The cuff closes the wrist end of an air-driven therapy glove: it must open so that a carer can slide in a limp hand, and is then drawn shut by a strap whose sewn end starts on the little finger's side and passes under the wrist. The wrist is an oval of 56 by 42 mm; measured from the cuff's hand end, the glove's sleeve, whose last 27 mm are slit on the little finger's side to let the hand in, is sewn in over the first 8 mm, a hook patch for the strap is sewn on the back as far as 25.5 mm, and a hose holder's foot is stitched to the back from 21 to 37 mm, 7.5 mm off the wrist's middle line toward the little finger, where the hose can tug toward the elbow with 10 N. It lies on sweaty skin, is wiped with soap solution, and 5,000 are needed a year.

A closed tube would have to stretch over a hand that can't help, so the cuff is an open band. It is neoprene cloth, 2.5 mm thick, soft on the skin and firm enough to carry the hose holder. It is cut flat on a steel-rule die and set round a form of the wrist's size.

The gap lies on the little finger's side. One end stops there on the palm side; the other leaves the wrist and runs down over the gap as a flap, with space beneath for the strap's sewn end. The flap's exposed corners are rounded to 3 mm.

Along the arm the band measures about 38 mm at the thumb and 47 mm at the flap. Behind the hose holder that leaves 6 mm of cloth, so its stitches don't pull at an edge.

The part in FreeCAD (millimetres):

```python
"""Cuff. x points to the elbow, y to the thumb's side, z off the back of the wrist. The hand end lies at x = -41, the wrist's middle at y = -1, z = -0.5."""

import math
import FreeCAD as App
import Part
from FreeCAD import Vector

CUFF_T = 2.5


class Oval:
    def __init__(self, y, z, half_width, half_height):
        self.y, self.z = y, z
        self.half_width, self.half_height = half_width, half_height


WRIST = Oval(-1, -0.5, 28, 21)
CUFF_FRONT, CUFF_REAR = -41, 1


def round_wrist(*degrees):
    """Corners (y, z, radius) of a run that touches the wrist at these angles. They count from the thumb's side over the back."""
    on_oval = lambda turn: Vector(WRIST.half_width * math.cos(math.radians(turn)), WRIST.half_height * math.sin(math.radians(turn)), 0)
    spots = [on_oval(degrees[0]), *(p for a, b in zip(degrees, degrees[1:]) for p in (on_oval((a + b) / 2) / math.cos(math.radians(b - a) / 2), on_oval(b)))]
    radius = lambda p, q, r: 0.92 * min((q - p).Length, (r - q).Length) / math.tan((q - p).getAngle(r - q) / 2)
    corners = [(spots[0], 0), *((spots[k], radius(*spots[k - 1:k + 2])) for k in range(1, len(spots), 2))]
    return [(WRIST.y + p.x, WRIST.z + p.y, round(r)) for p, r in corners]


class Band:
    def __init__(self, thick, corners, front, rear, slant, rounds):
        self.thick, self.corners = thick, corners
        self.front, self.rear = front, rear
        self.slant, self.rounds = slant, rounds


CUFF = Band(CUFF_T, [*round_wrist(-155, -128, -50, 50, 120), (-27.5, 12.3, 20), (-33.2, -7, 0)], CUFF_FRONT, CUFF_REAR, -0.15, (0, 0, 3, 3))


def legs(band):
    """A band's run: for each corner, where its arc begins and ends on the inner face, the way out of that face there, its turn and its radius."""
    spots, run = [Vector(band.front, y, z) for y, z, _ in band.corners], []
    for k, (p, (_, _, radius)) in enumerate(zip(spots, band.corners)):
        before = (p - spots[k - 1] if k else spots[1] - p).normalize()
        after = (spots[k + 1] - p).normalize() if k < len(spots) - 1 else before
        turn = math.atan2(before.cross(after).x, before.dot(after))
        back = radius * math.tan(turn / 2)
        run.append((p - before * back, p + after * back, before.cross(Vector(1, 0, 0)), after.cross(Vector(1, 0, 0)), turn, radius))
    return run


band = CUFF

run = legs(band)
sides = []
for out in (0, band.thick):
    side = []
    for (a, b, u, v, turn, radius), following in zip(run, run[1:]):
        if radius:
            middle = a - u * radius + (u + v).normalize() * (radius + out)
            side.append(Part.Arc(a + u * out, middle, b + v * out).toShape())
        side.append(Part.LineSegment(b + v * out, following[0] + v * out).toShape())
    sides.append(side)
start, end = [Part.LineSegment(a, a + u * band.thick).toShape() for a, _, u, *_ in (run[0], run[-1])]
inner, outer = sides
profile = Part.Face(Part.Wire([*inner, end, *reversed(outer), start]))
part = profile.extrude(Vector(band.rear - band.front + 20, 0, 0))

# The rear end is cut on a slant
beyond = Part.makePolygon([
    Vector(band.rear - band.slant * 50, -50, -50),
    Vector(60, -50, -50),
    Vector(60, 50, -50),
    Vector(band.rear + band.slant * 50, 50, -50),
    Vector(band.rear - band.slant * 50, -50, -50),
])
part = part.cut(Part.Face(beyond).extrude(Vector(0, 0, 100)))

tips = [Vector(x, a.y, a.z) + u * band.thick / 2 for a, _, u, *_ in (run[0], run[-1]) for x in (band.front, band.rear + band.slant * a.y)]
for tip, radius in zip(tips, band.rounds):
    if radius:
        part = part.makeFillet(radius, [min(part.Edges, key=lambda e: (e.CenterOfMass - tip).Length)])

result = part
Part.show(result)
```
